Underside of a 14.6 kg drone's front body; 12 a year. Millimetres: x aft from the nose, y right, z up from the seam with the upper shells.

- Outer surface: given body shape, at most 43 deep, y ±207, back to the rear belly at x 345.
- Battery hatch: x 57–200, y ±54, seat z −18, M3 screws at x 92 and 192, y ±61. It pulls down 95 N at touchdown.
- Camera hatch: x 212–292, y ±56.5, seat z −24, M3 screws at x 222 and 282, y ±63; 35 N.
- Controllers 56 x 30 x 13 at (169, ±103) and (252, ±128), and a power unit 76 x 24 x 58 at (142, −69.5), all cooled by outside air.
- Plug, rangefinder and two switches, each 30 x 16 x 18, at (240, ±92) and (278, ±92), facing down.
- Backup battery 75 x 22 x 44 at (145, 69), standing on z −8.
- Plywood cross frame, 3 thick, from x 208.
- Nose drum 52 wide, back to x 50.

Two hatches and nine boxes in one thin curved skin would mean many bonded brackets. At 12 a year I sinter it in PA12, with everything grown onto a 0.9 mm skin.

The hatches' pull must not hang on that skin. Keels 1.5 mm thick run fore and aft beside both openings and take it to the cross frame and the rear seam. The screws go into heat-set M3 inserts in solid lugs.

Each outside box gets a collar with a 1 mm wall, open below, so its face lies in the airstream. The backup battery stands on a ribbed shelf with a rim on three sides and slots for a strap.

For gluing, a lip 1 mm thick stands 3 mm up behind the leading edge and lines up the upper shells. Four 2.5 mm pegs meet the rear belly, and 2 mm flanges give the frame and the rear seam their glue area.

The part in CadQuery (millimetres):

```python
"""Front belly, built in the brief's axes and at the end turned 54 degrees about x, as it lies in the printer."""

import math
import cadquery as cq

SIDES = (1, -1)  # right, left
BODY_SKIN = 0.9
RIB = 1.0
END_RIB = 2
BOND = 0.1  # glue line
PLAY = 0.25  # between printed faces that pass each other
STATIONS = (0, 0.01, 0.04, 0.1, 0.2, 0.3, 0.45, 0.6, 0.75, 0.88, 1)
BODY_ROWS = [  # y, leading edge, trailing edge, depths of the lower shell
    (0, 2, 700, (20, 35, 43, 39, 33, 34, 37, 38, 38, 35)),
    (22, 4, 700, (19, 34, 41, 38, 33, 33, 36, 37, 36, 34)),
    (42, 13, 700, (19, 32, 37, 35, 32, 32, 34, 34, 33, 30)),
    (55, 22, 698, (18, 30, 34, 33, 31, 31, 31, 29, 26, 22)),
    (64, 32, 688, (17, 28, 31, 31, 30, 30, 29, 24, 19, 12)),
    (74, 46, 670, (16, 26, 28, 28, 28, 28, 26, 20, 11, 1)),
    (86, 66, 659, (14, 23, 25, 25, 26, 26, 24, 18, 10, 1)),
    (100, 93, 652, (11, 19, 21, 23, 23, 23, 22, 16, 9, 1)),
    (120, 125, 644, (8, 14, 17, 20, 20, 20, 19, 14, 8, 1)),
    (147, 151, 637, (6, 11, 14, 17, 17, 17, 16, 12, 7, 1)),
    (176, 172, 634, (5, 9, 12, 14, 15, 15, 14, 10, 6, 1)),
    (207, 190, 632, (5, 8, 11, 13, 13, 13, 12, 9, 5, 1)),
]
BODY_Y = BODY_ROWS[-1][0]
PANEL_X = 345  # seam between the front and rear panels
FLANGE, FLANGE_DEPTH = 2, 6  # glue flanges for the frames
LIP, LIP_H = (2.4, 3.4), 3  # behind the leading edge
SEAM_PEG = (325, BODY_Y - END_RIB - 2.5)  # in the side rib
FLANGE_PEGS = (30, 140)  # y in the cross seam
FLANGE_PEG_D = 2.5
FRAME = 3
FRAME_X = 208
NOSE_X = 45
NOSE_W = 52
NOSE_END = 50  # where it meets the lower shell
HATCH_X, HATCH_Y, HATCH_SEAT = (57, 200), 54, -18
HATCH_SCREWS = [(x, 61) for x in (92, 192)]
EAR_D = 12
SHELF_Z = -8
SHELF_RIM = 12
STRAP_W = 15
WELL_X = (212, 292)
WELL_Y = 56.5
WELL_SEAT = -24
WELL_SCREWS = [(x, 63) for x in (222, 282)]
PEG_D = 4
BACKUP = (75, 22, 44)
POWER_UNIT = (76, 24, 58)
CONTROLLER = (56, 30, 13)
POCKET = (30, 16, 18)
BACKUP_AT = (145, 69)
CONTROLLERS_AT = ((169, 103), (252, 128))
BOX_EAR = (6, 1.5)
POWER_AT = (142, -69.5)
POWER_SLEEVE = 22
POCKETS_AT = ((240, 92), (278, 92))  # arming plug and main switch on the right, rangefinder and ignition switch on the left
HATCH_INSERT = (3, 6)
NEST = 54


def block(x0, x1, y0, y1, z0, z1):
    return cq.Workplane(origin=(x0, y0, z0)).box(x1 - x0, y1 - y0, z1 - z0, centered=False)


def rod_z(x, y, z0, z1, d):
    return cq.Workplane(origin=(x, y, z0)).circle(d / 2).extrude(z1 - z0)


def through(xs, ys, x):
    """A smooth curve through the given values that never overshoots them."""
    k = min(max(sum(v <= x for v in xs) - 1, 0), len(xs) - 2)
    rates = [(b - a) / (v - u) for a, b, u, v in zip(ys, ys[1:], xs, xs[1:])]
    slopes = [rates[0], *(2 * p * q / (p + q) if p * q > 0 else 0 for p, q in zip(rates, rates[1:])), rates[-1]]
    step = xs[k + 1] - xs[k]
    t = (x - xs[k]) / step
    return (1 - t) ** 2 * ((1 + 2 * t) * ys[k] + t * step * slopes[k]) + t * t * ((3 - 2 * t) * ys[k + 1] + (t - 1) * step * slopes[k + 1])


ROOTS = [math.sqrt(share) for share in STATIONS]


def body_section(y):
    """Leading edge, chord and depths of the body at y."""
    rows = [(-BODY_ROWS[1][0], *BODY_ROWS[1][1:]), *BODY_ROWS]  # level across the middle
    ys = [row[0] for row in rows]
    nose, tail = (through(ys, [row[k] for row in rows], y) for k in (1, 2))
    return nose, tail - nose, [0.5, *(through(ys, heights, y) for heights in zip(*(row[3] for row in rows)))]


def body_point(t, y):
    nose, chord, heights = body_section(abs(y))
    return cq.Vector(nose + chord * t * (t + 0.02) / 1.02, y, -through(ROOTS, heights, t))


def body_height(x, y):
    nose, chord, _ = body_section(abs(y))
    return body_point(math.sqrt(1.02 * (x - nose) / chord + 0.0001) - 0.01, y).z


def body_solid(wall=0.0):
    """The right half of all that lies over the lower skin; with wall, over its inner face."""
    grid = []
    for k in range(61):
        y = through((0, 15, 24, 36, 43, 60), (-6, 42, 60, 80, 108, BODY_Y + 5), k)
        end = through((0, 50, 74, 120, 220), (0.998, 0.997, 0.975, 0.965, 0.955), abs(y)) if wall else 1
        grid.append([])
        for t in (end * (n / 40) ** 1.2 for n in range(41)):
            point = body_point(t, y)
            normal = (body_point(t + 0.001, y) - point).cross(body_point(t, y + 1) - body_point(t, y - 1))
            grid[-1].append(point + normal.normalized() * wall)
    skin = cq.Face.makeSplineApprox(grid, tol=0.3, maxDeg=3)
    return cq.Workplane(obj=cq.Solid.extrudeLinear(skin, cq.Vector(0, 0, 130)))


def body_line(x0, x1, half, inside):
    """(y, z) across the body, so far inside its skin everywhere between x0 and x1."""
    points = []
    for y in (half * k / 24 for k in range(-24, 25)):
        height = min(abs(body_height(x, y)) for x in (x0, x1))
        slope = (body_height(x0, y + 1) - body_height(x0, y - 1)) / 2
        points.append((y, inside * math.hypot(1, slope) - height))
    return points


def flange(x):
    """A rib round the inside of a shell, from x aft, for a frame or the next panel to be glued to."""
    half, reach = 170, BODY_Y + 10
    line = body_line(x, x + FLANGE, half, FLANGE_DEPTH)
    return (
        cq.Workplane("YZ", origin=(x, 0, 0))
        .rect(2 * reach, 300)
        .polyline([*line, (half, 5), (-half, 5)])
        .close()
        .extrude(FLANGE)
    )


def body_panel(kept):
    """The right half of the panel with its flanges and side rib; what is kept stays solid inside it."""
    seam_flange = flange(PANEL_X - FLANGE)
    bounds = block(-5, PANEL_X - FLANGE / 2, -1, BODY_Y - END_RIB, -120, 1)
    for piece in (flange(FRAME_X - FLANGE), seam_flange, rod_z(*SEAM_PEG, -7, 7, PEG_D + 3), *kept):
        bounds = bounds.cut(piece)
    seam_window = block(PANEL_X - FLANGE, PANEL_X, -BODY_Y, BODY_Y, -120, 5).cut(seam_flange)
    return (
        body_solid()
        .intersect(block(-5, PANEL_X, 0, BODY_Y, -120, 0))
        .cut(body_solid(BODY_SKIN).intersect(bounds))
        .cut(seam_window)
        .union(rod_z(*SEAM_PEG, -1, LIP_H, PEG_D))
    )


def nose_band(first, last, z0, z1):
    """A strip between two distances behind the leading edge, from the nose drum to the side rib."""
    def line(by):
        points = []
        for y in range(34, BODY_Y - 3, 8):
            way = body_point(0, y + 1) - body_point(0, y - 1)
            point = body_point(0, y) + way.cross(cq.Vector(0, 0, 1)).normalized() * by
            points.append((point.x, point.y))
        return points

    front, back = line(first), line(last)
    return (
        cq.Workplane(origin=(0, 0, z0))
        .spline(front)
        .lineTo(*back[-1])
        .spline(back[::-1])
        .close()
        .extrude(z1 - z0)
    )


def flange_peg_at(y):
    return y, body_height(PANEL_X, y) + FLANGE_DEPTH / 2 + 0.3


def flange_pegs():
    """They line the front belly up with the rear one."""
    return (
        cq.Workplane("YZ", origin=(PANEL_X - 1, 0, 0))
        .pushPoints([flange_peg_at(y) for y in FLANGE_PEGS])
        .circle(FLANGE_PEG_D / 2)
        .extrude(1 + FLANGE - BOND)
    )


def insert_hole(x, y, z, size):
    return rod_z(x, y, z, z + size[1] + 1.5, size[0] + 1)


def hatch_plug(span, half, screws, seat, grow):
    """All that lies under a hatch's seat. The hatch has an ear for each screw, to its right and left."""
    ear = EAR_D + 2 * grow
    ears = (
        cq.Workplane(origin=(0, 0, seat))
        .pushPoints([(x, 0) for x, _ in screws])
        .slot2D(2 * screws[0][1] + ear, ear, 90)
        .extrude(-40)
    )
    return (
        cq.Workplane(origin=(sum(span) / 2, 0, seat))
        .rect(span[1] - span[0] + 2 * grow, 2 * (half + grow))
        .extrude(-40)
        .edges("|Z")
        .fillet(4 + grow)
        .union(ears)
    )


def on_belly(x, y):
    """The place in the belly's skin whose z axis points into the body."""
    along, across = (cq.Vector(2 * a, 2 * b, body_height(x + a, y + b) - body_height(x - a, y - b)) for a, b in ((15, 0), (0, 10)))
    return cq.Location(cq.Plane(cq.Vector(x, y, body_height(x, y)), along, along.cross(across)))


def belly_bay(place, box, screwed=True, high=7):
    """What stays solid round a box that is let into the belly, and the room for the box."""
    (length, width, height), (ear, thick) = box, BOX_EAR
    kept = block(-length / 2 - 1.1, length / 2 + 1.1, -width / 2 - 1.1, width / 2 + 1.1, -8, high)
    cut = block(-length / 2 - BOND, length / 2 + BOND, -width / 2 - BOND, width / 2 + BOND, -9, height + 1)
    if screwed:
        for x in (side * (length + ear) / 2 for side in SIDES):
            kept = kept.union(block(x - 4.3, x + 4.3, -5.3, 5.3, -8, 8))
            cut = cut.union(block(x - ear / 2 - PLAY, x + ear / 2 + PLAY, -4 - PLAY, 4 + PLAY, -9, thick))
            cut = cut.union(rod_z(x, 0, 0, 9, 1.8))
    return cq.Workplane(obj=kept.val().moved(place)), cq.Workplane(obj=cut.val().moved(place))


def backup_shelf():
    """A floor on two ribs, with a rim on three sides and slots for the strap. The pack slides in from the battery bay"""
    (x, y), (length, width, _) = BACKUP_AT, BACKUP
    half, outer = length / 2 + PLAY, y + width / 2 + PLAY
    strap = STRAP_W / 2 + 0.5
    return (
        block(x - half - RIB, x + half + RIB, HATCH_Y + 1.5, outer + RIB, -60, SHELF_Z + SHELF_RIM)
        .cut(block(x - half, x + half, 0, outer, SHELF_Z, 20))
        .cut(block(x - half, x + half, 0, 100, -60, SHELF_Z - RIB))
        .cut(block(x - strap, x + strap, y + width / 2, y + width / 2 + 3, -60, 20))
        .cut(block(x - strap, x + strap, y - width / 2 - 3, y - width / 2, -60, 20))
    )


nose_cheek = block(-5, NOSE_X + 12, NOSE_W / 2, NOSE_W / 2 + 2, -60, 60)
nose_notch = block(-5, NOSE_END, -NOSE_W / 2 - BOND, NOSE_W / 2 + BOND, -60, 60)
lugs = [block(x - 8, x + 8, y - 6, y + 8, -60, top) for screws, top in ((HATCH_SCREWS, SHELF_Z), (WELL_SCREWS, WELL_SEAT + 8.5)) for x, y in screws]
ribs = [block(x - RIB / 2, x + RIB / 2, y, y + 19, -60, HATCH_SEAT) for x, y in HATCH_SCREWS]
keels = [block(x0, x1, y + 1, y + 2.5, -60, SHELF_Z) for x0, x1, y in ((0, FRAME_X - 1, HATCH_Y), (FRAME_X + FRAME + BOND, PANEL_X - 1, WELL_Y))]  # take packs and gimbal to the frames
collars, bays = zip(*(belly_bay(on_belly(*at), CONTROLLER) for at in CONTROLLERS_AT), *(belly_bay(on_belly(*at), POCKET, False) for at in POCKETS_AT))

# the right half
belly = body_panel([nose_cheek, *lugs, *ribs, *keels, *collars, nose_band(-2, LIP[1], -1.2, 2)])
belly = belly.union(nose_band(*LIP, -0.5, LIP_H)).union(flange_pegs())
for room in (nose_notch, *bays):
    belly = belly.cut(room)
for span, half, screws, seat in ((HATCH_X, HATCH_Y, HATCH_SCREWS, HATCH_SEAT), (WELL_X, WELL_Y, WELL_SCREWS, WELL_SEAT)):
    belly = belly.cut(hatch_plug(span, half, screws, seat, PLAY)).cut(block(*span, 0, half, seat - 1, 0))
    for x, y in screws:
        belly = belly.cut(insert_hole(x, y, seat, HATCH_INSERT))

belly = belly.mirror("XZ", union=True)

# backup pack on the right, power unit on the left; the latter is drawn on the right and mirrored
inner = body_solid(BODY_SKIN / 2)
power_place = cq.Location(cq.Vector(POWER_AT[0], -POWER_AT[1], round(body_height(*POWER_AT))))
power_sleeve, power_bay = belly_bay(power_place, POWER_UNIT, high=POWER_SLEEVE)
battery_door = hatch_plug(HATCH_X, HATCH_Y, HATCH_SCREWS, HATCH_SEAT, 2 * PLAY)
belly = (
    belly.union(inner.intersect(backup_shelf()))
    .union(inner.intersect(power_sleeve.cut(battery_door)).mirror("XZ"))
    .cut(power_bay.mirror("XZ"))
)

result = belly.rotate((0, 0, 0), (1, 0, 0), NEST)
```
